One phase of the incoming mains lands on this conductor, which feeds a cross bus and then an input switch below it. Positions are from the switch's terminal bolt, x right, y up; every seat is in one plane.

- **Switch:** M8 at (0, 0), in a slot 26.7 mm wide; its cover stands 13 mm below the bolt.
- **Bus tab:** M8 at (0, 50), behind.
- **Insulators:** M6 at (15, 178) and (15, 238).
- **Cable lug, up to 185 mm²:** M10 at (15, 298) and (15, 328), tightened to 30 N m into a nut plate behind, which a 5 mm pin locates midway.
- **Next phase:** 35 mm left at the switch, 45 mm left from y = 119 up.

Allow 8 mm of air and at most 2.5 A/mm² away from the bolted joints. It carries 289 A down to the bus and 250 A below. Indoors, 0 to 40 °C. 600 a year.

A single flat bar can reach every seat, since all lie in one plane. It is 5 mm ETP copper, laser-cut and tinned, 355.5 mm long.

The top is 30 mm wide and ends 15 mm above the upper M10 hole, a standard bar end for the lug. A 5 mm hole between the lug holes takes the nut plate's pin, so the plate stays put while the cable is bolted from the front.

At the insulators' 6.6 mm holes the full current still passes: 289 / (23.4 x 5) = 2.47 A/mm², just inside the limit. Tightening a lug bolt loads the two insulators with at most 30,000 / 60 = 500 N each.

Lower down the bar narrows to 25 mm, to enter the switch's slot and keep 10 mm from the next phase. The neck carries 2.3 A/mm². The 15 mm sidestep lies between y = 82 and 119, clear of both the bus lap and the insulators.

The sidestep needs that length, because square to its slope the copper is narrower than the neck: 23.7 mm at the least, which carries 289 / (23.7 x 5) = 2.44 A/mm². If it started at y = 92, only 22.8 mm would be left, and 289 / (22.8 x 5) = 2.54 A/mm² misses the limit.

The model, in CadQuery:

```python
"""Mains bar L3."""

import cadquery as cq

UNIT_PITCH, MAIN_PITCH = 35, 45
CASE_LENGTH = 170
TERMINAL_AT = 72
UNIT_ROW = 330
MAIN_ROW = 610
PHASES = ("N", "L1", "L2", "L3")
BAR_THICK = 5
BAR_WIDE = 30
BAR_NARROW = 25
BAR_CORNER = 2.5
LAP_END = 12.5  # from a bolt to the bar's end
BUS_PITCH = 25
BUS_FIRST = 12
BUS_LEVEL = {"L3": (0, 1), "N": (1, 1), "L2": (2, -1), "L1": (3, -1)}  # place in the stack, and whether its tabs point up or down
SPREAD = (484, 521)  # the risers go from one pole pitch to the other; a shorter slope would leave too little copper across it
MAINS_LUG = 715
LUG_PITCH = 30
SPRING_PIN = (3, 5, 12)
INSULATOR_PITCH = 60
CLEARANCE = {3.5: 4, 4: 4.5, 4.2: 4.8, 5: 5.5, 6: 6.6, 8: 9, 10: 11}
BAR_HOLE = CLEARANCE | {"pin": SPRING_PIN[1]}


def spaced(count, pitch, middle=0):
    return [middle + (k - (count - 1) / 2) * pitch for k in range(count)]


def column(phase, pitch, middle=0):
    return spaced(len(PHASES), pitch, middle)[PHASES.index(phase)]


def bus_height(row, phase):
    return row + CASE_LENGTH / 2 + BUS_FIRST + BUS_LEVEL[phase][0] * BUS_PITCH


def lap_height(row, phase):
    return bus_height(row, phase) + BUS_LEVEL[phase][1] * BUS_PITCH


MAINS_HOLES = spaced(2, LUG_PITCH, MAINS_LUG)


def riser_edges(phase, low, high):
    """The right and the left edge of a bar that spreads from one pole pitch to the other, each from below."""
    under, over = column(phase, UNIT_PITCH), column(phase, MAIN_PITCH)
    return [[(under + side * BAR_NARROW / 2, h) for h in (low, SPREAD[0])] + [(over + side * BAR_WIDE / 2, h) for h in (SPREAD[1], high)] for side in (1, -1)]


def lapped_bar(phase, points, holes):
    """A riser from its outline and holes (u, height, thread) among its four columns; the origin is the hole for its bus bar."""
    u0, h0 = column(phase, UNIT_PITCH), lap_height(UNIT_ROW, phase)
    bar = (
        cq.Workplane("XY")
        .polyline([(u - u0, h - h0) for u, h in points])
        .close()
        .extrude(BAR_THICK)
        .edges("|Z")
        .fillet(BAR_CORNER)
    )
    for u, h, thread in holes + [(u0, h0, 8)]:
        bar = bar.cut(cq.Workplane("XY").center(u - u0, h - h0).circle(BAR_HOLE[thread] / 2).extrude(BAR_THICK))
    return bar


def lug_holes(middle):
    """Those of a standard bar end, and between them the pin's of its nut plate."""
    return list(zip(spaced(3, LUG_PITCH / 2, middle), (10, "pin", 10)))


def mains_holes(phase):
    u = column(phase, MAIN_PITCH)
    return [(u, h, 6) for h in spaced(2, INSULATOR_PITCH, MAIN_ROW)] + [(u, *hole) for hole in lug_holes(MAINS_LUG)]


phase = "L3"

low = UNIT_ROW + TERMINAL_AT
right, left = riser_edges(phase, low - LAP_END, MAINS_HOLES[1] + BAR_WIDE / 2)

result = lapped_bar(phase, right + left[::-1], mains_holes(phase) + [(column(phase, UNIT_PITCH), low, 8)])
```
